A clear PVC sphere, 250 mm outside and 3 mm thick, holds fluid round a wave sensor and needs a collar to which a removable cap can be screwed and sealed. Measured from the sphere's centre, the cap's underside lies at 140 mm. The cap has a 63.8 mm pilot, 8 mm deep, a 64 x 2.5 O-ring, and four M4 x 20 screws on an 84 mm circle, which pass through 11 mm of cap. The dome's hole is 80.2 mm, and the foam round the collar leaves 104 mm free. The fluid is salted water with glycerol, from 5 to 45 °C; 100 are made each year.

PVC is the natural choice, because solvent cement then joins collar and dome as one material. The part is round apart from its screw holes, so it is turned from rod, and the holes are drilled and tapped in a jig.

An 80 mm pilot, 3 mm long, fills the dome's wall and ends about flush with the hole's inner edge. The 96 mm body rests on the edge of the hole, and the wedge between it and the falling dome takes a fillet of cement. It clears the foam by 4 mm all round.

The 64 mm bore takes the cap's pilot, and the O-ring lies in a counterbore 70.6 mm wide and 1.95 mm deep. The M4 threads are 11 mm deep for 9 mm of screw. They are blind and stand outside the O-ring, with 4 mm of PVC beyond them.

The model, in build123d:

```python
"""Sphere neck. z = 0 is the underside of its 96 mm body, 118.5 above the sphere's centre (NECK_Z)."""

from math import cos, radians, sin, sqrt
from build123d import *

PITCH = {2: 0.4, 3: 0.5, 4: 0.7, 5: 0.8, 6: 1, 8: 1.25, 10: 1.5, 12: 1.75}  # ISO metric coarse
TAP_DRILL = {2: 1.6, 3: 2.5, 4: 3.3, 5: 4.2, 6: 5, 8: 6.8, 10: 8.5, 12: 10.2}
SEAL_DEPTH = {1.5: 1.15, 2: 1.5, 2.5: 1.95, 4: 3.2, 5: 3.9}  # O-ring cord: depth of its seat
SEAL_WIDTH = {1.5: 2, 2: 2.6, 2.5: 3.3, 4: 5.2, 5: 6.6}  # O-ring cord: width of its seat
EDGE = 0.5  # lead-in and edge break
PLAY = 0.2  # on the diameter of a machined pilot
BALL_R = 125
NECK_D, NECK_PILOT_D, NECK_PILOT, NECK_BORE, NECK_TOP = 96, 80, 3, 64, 140
NECK_Z = sqrt(BALL_R**2 - ((NECK_PILOT_D + PLAY) / 2) ** 2) + PLAY / 2  # on a film of cement
NECK_SCREWS = 4
NECK_PCD = 84
NECK_M = 4
NECK_THREAD = 11
NECK_SEAL = (64, 2.5)


def cyl(d, z0, z1, mode=Mode.ADD):
    """A cylinder about z, between two heights."""
    with Locations((0, 0, (z0 + z1) / 2)):
        Cylinder(d / 2, abs(z1 - z0), mode=mode)


def bore(d, z0, z1):
    cyl(d, z0, z1, Mode.SUBTRACT)


def tapped(m, top, depth):
    """A blind thread from a top face, drilled three pitches deeper."""
    bore(m, top - depth, top)
    bore(TAP_DRILL[m], top - depth - 3 * PITCH[m], top)


def seal_seat_d(seal):
    return seal[0] + 2 * SEAL_WIDTH[seal[1]]


def seal_seat(seal, top):
    """The counterbore of an O-ring that lies round a pilot or a shank."""
    bore(seal_seat_d(seal), top - SEAL_DEPTH[seal[1]], top)


def rims(builder, *wanted):
    """The round edges about z with these (diameter, height)."""
    rounds = builder.edges().filter_by(GeomType.CIRCLE)
    return [e for e in rounds for d, z in wanted if abs(e.radius - d / 2) < 1e-3 and (e.arc_center - Vector(0, 0, z)).length < 1e-3]


def ring_of(radius, count, start=0):
    """Evenly spaced places on a circle."""
    return [(radius * cos(radians(start + 360 * k / count)), radius * sin(radians(start + 360 * k / count))) for k in range(count)]


NECK_HOLES = ring_of(NECK_PCD / 2, NECK_SCREWS, 45)
NECK_H = NECK_TOP - NECK_Z

with BuildPart() as p:
    cyl(NECK_D, 0, NECK_H)
    cyl(NECK_PILOT_D, -NECK_PILOT, 0)
    bore(NECK_BORE, -NECK_PILOT, NECK_H)
    seal_seat(NECK_SEAL, NECK_H)
    chamfer(rims(p, (NECK_PILOT_D, -NECK_PILOT), (NECK_D, NECK_H)), EDGE)
    with Locations(*NECK_HOLES):
        tapped(NECK_M, NECK_H, NECK_THREAD)

result = p.part
```
